Two infrared lamps light a room for a camera's night picture. They sit on a board behind a dark front panel and need a window that brings their light to the panel's face. All depths are from the panel's inner face.

1. The panel is 2 mm thick, with a round hole of 11.16 mm. The window should end flush with its front.
2. The lamps lie 4.6 mm apart, evenly about the hole's axis. Their tops are 5.1 mm behind the datum.
3. A dark tube, 14.1 mm inside, surrounds the hole at the back.
4. As little light as possible may be lost between lamp and face, and the lamps should not be seen from outside.
5. It is fitted from behind and stays for life. We need 60,000 a year.

Light spreads as it leaves a lamp, and across a 5 mm gap much of it would land on the tube's wall. So each lamp gets its own light pipe, 3.6 mm across, ending 0.3 mm from the lamp.

Polycarbonate has an index of about 1.58. Light entering the flat end runs at most 39° off the axis and so meets the pipe's wall at 51° or more from square. That is beyond the 39° at which it would escape, so the wall reflects it. A tinted grade that passes infrared hides the lamps.

The front disc is 11 mm across and 2 mm deep, flush with the panel. A 13 mm flange, 1.2 mm thick, rests behind the panel, gives the adhesive its land and stays clear of the tube.

The window is round, so nothing on it sets its angle: glued in a quarter turn out, its pipes would stand 3.3 mm to the side of the lamps and miss most of their light. So a jig that locates on the panel holds the window by both pipes, level with each other as the lamps are, until the adhesive has set.

It is injection moulded in a polished cavity that parts at the flange, so no parting line crosses the face. The pipes have 1° of draft and widen toward the front.

CAD program (CadQuery, mm):

```python
"""Infrared window. A light pipe for each emitter brings its whole beam to the face."""

import math
import cadquery as cq

DEPTH = 73.2
FRONT = -DEPTH / 2
DRAFT = 0.5
PANEL_BACK = FRONT + 2
NIGHT_D = 11
LAMP_BACK = -27.6
LAMP_T = 1.0
EMITTERS_X = (-2.3, 2.3)
EMITTER_TOP = 0.9
PIPE_D = 3.6
LAMP_FACE = LAMP_BACK - LAMP_T


def tan(degrees):
    return math.tan(math.radians(degrees))


flange_r = (NIGHT_D + 2) / 2
flange_t = 1.2
window_r = NIGHT_D / 2
window_t = PANEL_BACK - FRONT

window = (
    cq.Workplane("XZ")
    .polyline([
        (0, -flange_t),
        (flange_r - flange_t * tan(2), -flange_t),
        (flange_r, 0),
        (window_r, 0),
        (window_r - window_t * tan(DRAFT), window_t),
        (0, window_t),
    ])
    .close()
    .revolve(360, (0, 0), (0, 1))
    .faces(">Z").edges().chamfer(0.2)
)

# Light pipes, by which a jig holds the window in line with the emitters while its adhesive sets
pipe_end = PANEL_BACK - LAMP_FACE + EMITTER_TOP + 0.3
pipe_l = -flange_t - pipe_end
pipe = cq.Solid.makeCone(
    PIPE_D / 2, PIPE_D / 2 - pipe_l * tan(1), pipe_l, cq.Vector(0, 0, 0), cq.Vector(0, 0, -1)
)
pipes = (
    cq.Workplane("XY", origin=(0, 0, -flange_t))
    .pushPoints([(x, 0) for x in EMITTERS_X])
    .eachpoint(lambda loc: pipe.moved(loc))
)

result = window.union(pipes)
```
